When someone pulls on a locked drawer, the lock holds the middle of the front panel while two handles, 465 mm apart, pull its ends forward with 150 N in all. This part, behind the panel, must keep the panel from bowing. Take the panel's back face and the lock's axis as datums. The lock has a 12 mm barrel and a nut 15 mm across flats, which tightens against this part; its cam turns 24 mm behind the panel. With the drawer shut, the case's front edge comes to 5 mm behind the panel, and its underside is 6.3 mm above the lock's axis. The tray's inner faces are 198.9 mm either side of the axis. Just behind the panel, storage space begins 25 mm below the axis. The panel is 2 mm steel, 132 mm high. Users reach in beneath and behind this part. One goes in each of 3,000 drawers a year.

Bowing is the problem: the 2 mm panel alone would bend 17 mm at mid-span. Depth behind the panel cures it, but the case's front edge takes the room above the lock, so the deep leg has to run below it.

I use an angle of 1.2 mm DC01, 368 mm long, laser cut, hemmed and bent, then spot welded to the panel and powder coated with it. The upright leg is 22.6 mm high and lies flat on the panel, with a 13 mm hole for the barrel. The other leg reaches 22 mm back, 2 mm short of the cam, and its upper face is 11.9 mm below the axis, clear of the nut's corners.

The rear edge is hemmed under by 8 mm. This puts metal where bending is highest and gives hands a rounded edge. The angle has about 3,800 mm⁴, so the bow falls to about 0.5 mm. At the lock's hole the bending stress is 150 x 465 / 4 / 229 = 76 MPa.

The part in FreeCAD (millimetres):

```python
"""Stiffener. The panel's back face is at y = -7 and the lock's axis at x = 0, z = 117.5; +y is to the rear, +z up."""

import math

import FreeCAD as App
import Part
from FreeCAD import Vector

PANEL_T, PANEL_FRONT = 2, -9
PANEL_BACK = PANEL_FRONT + PANEL_T
STIFFENER_T, STIFFENER_X, STIFFENER_Z = 1.2, 184, (104.4, 127)
STIFFENER_DEPTH, STIFFENER_HEM, STIFFENER_HOLE = 22, 8, 13
LOCK_Z = 117.5

t = STIFFENER_T
y, (z, top), nose = PANEL_BACK, STIFFENER_Z, PANEL_BACK + STIFFENER_DEPTH - 1.5 * t


def line(*points):
    return Part.LineSegment(*[Vector(-STIFFENER_X, *p) for p in points]).toShape()


def arc(*points):
    return Part.Arc(*[Vector(-STIFFENER_X, *p) for p in points]).toShape()


# Section of the bent sheet: web, bend, flange and the hem turned back under it
bend_y, bend_z = y + 2 * t, z + 2 * t
c45 = math.cos(math.radians(45))
section = Part.Wire([
    line((y, top), (y, bend_z)),
    arc((y, bend_z), (bend_y - 2 * t * c45, bend_z - 2 * t * c45), (bend_y, z)),
    line((bend_y, z), (nose, z)),
    arc((nose, z), (nose + t / 2, z - t / 2), (nose, z - t)),
    line((nose, z - t), (nose - STIFFENER_HEM, z - t)),
    line((nose - STIFFENER_HEM, z - t), (nose - STIFFENER_HEM, z - 2 * t)),
    line((nose - STIFFENER_HEM, z - 2 * t), (nose, z - 2 * t)),
    arc((nose, z - 2 * t), (nose + 1.5 * t, z - t / 2), (nose, z + t)),
    line((nose, z + t), (bend_y, z + t)),
    arc((bend_y, z + t), (bend_y - t * c45, bend_z - t * c45), (y + t, bend_z)),
    line((y + t, bend_z), (y + t, top)),
    line((y + t, top), (y, top)),
])
stiffener = Part.Face(section).extrude(Vector(2 * STIFFENER_X, 0, 0))

# Hole for the lock, through the web
lock_hole = Part.makeCylinder(
    STIFFENER_HOLE / 2, 2 * t, Vector(0, PANEL_BACK, LOCK_Z), Vector(0, 1, 0)
)

result = stiffener.cut(lock_hole)
Part.show(result)
```
